- Stops a 4.4 kg battery from sliding backward on its plate when a drone speeds up or lands roughly. Straps hold it down.
- Datum: the stop's centre on the plate's upper face, x forward.
- Two M3 screws come from above at y = ±12. They pass through 9 x 4.5 mm slots in the plate, long in x, into inserts in a plastic tank.
- The inserts' spacing of 24 mm strays by up to 1 mm.
- The plate reaches 10 mm behind the datum and is 56 mm wide at its end.
- The battery is lifted in by hand, often quickly, so nothing may snag it or stand higher than 15 mm.
- Push from the battery: up to 130 N, backward.
- Sun and pesticide.
- Yearly need: 3,000.

The battery's lower edge only needs a low kerb, so the stop is a block 8 mm high, 14 mm long and 40 mm wide. The sides lean by 5° and the upright corners are rounded by 5 mm, so they do not snag a battery that is lowered past them.

PA6-GF30 takes the 130 N push with ease and does not scratch the battery's case. It is injection moulded in a plain two-part mould without slides.

The screw heads sit in 7.5 mm wells, on a floor 2 mm thick, below the top where they could catch. Each hole is a slot of 4.6 x 3.4 mm, long across the plate. An M3 screw can shift by 0.8 mm either way in it, enough for inserts that are 1 mm out. In the direction of the push the slot has only 0.4 mm of play in all, so the screws take the load almost at once. Between the wells the block is hollowed from below, to avoid a thick lump that would sink.

The part in OpenSCAD (millimetres):

```openscad
// Battery stop.

$fn = 96;

DRAFT = tan(0.6);
M3_CLEAR = 3.4;
STOP_SCREW = [-113, 12];
STOP_SIZE = [14, 40, 8];
STOP_FLOOR = 2;
STOP_SLOT = [4.6, M3_CLEAR];
STOP_CORNER = 5;
STOP_TAPER = 5;
STOP_POCKET = [8.4, 11.6];

eps = 0.01;

length = STOP_SIZE[0];
width = STOP_SIZE[1];
height = STOP_SIZE[2];

// A rounded block that narrows upward.
module body() {
    hull()
        for (x = [-1, 1], y = [-1, 1])
            translate([x * (length / 2 - STOP_CORNER), y * (width / 2 - STOP_CORNER), 0])
                cylinder(h = height, r1 = STOP_CORNER, r2 = STOP_CORNER - height * tan(STOP_TAPER));
}

// A rectangular pocket from z = 0, size across at its mouth, that narrows upward.
module pocket(size, depth, lean = DRAFT) {
    mouth = [for (s = size) s + 2 * eps * lean];
    end = [for (s = size) s - 2 * depth * lean];
    translate([0, 0, -eps])
        linear_extrude(height = depth + eps, scale = [end[0] / mouth[0], end[1] / mouth[1]])
            square(mouth, center = true);
}

// A screw head recess on z, d across at the top, that narrows toward the floor.
module head_recess(d, top, floor_z, lean = DRAFT) {
    translate([0, 0, floor_z])
        cylinder(h = top - floor_z + eps,
                 r1 = d / 2 - (top - floor_z) * lean,
                 r2 = d / 2 + eps * lean);
}

// A slot along y, given by its overall length and width.
module slot(size) {
    hull()
        for (side = [-1, 1])
            translate([0, side * (size[0] - size[1]) / 2])
                circle(d = size[1]);
}

difference() {
    body();
    for (side = [-1, 1])
        translate([0, side * STOP_SCREW[1], 0]) {
            head_recess(7.5, height, STOP_FLOOR);
            translate([0, 0, -eps])
                linear_extrude(height = STOP_FLOOR + 2 * eps)
                    slot(STOP_SLOT);
        }
    pocket(STOP_POCKET, height - 2.5, 0.08);
}
```
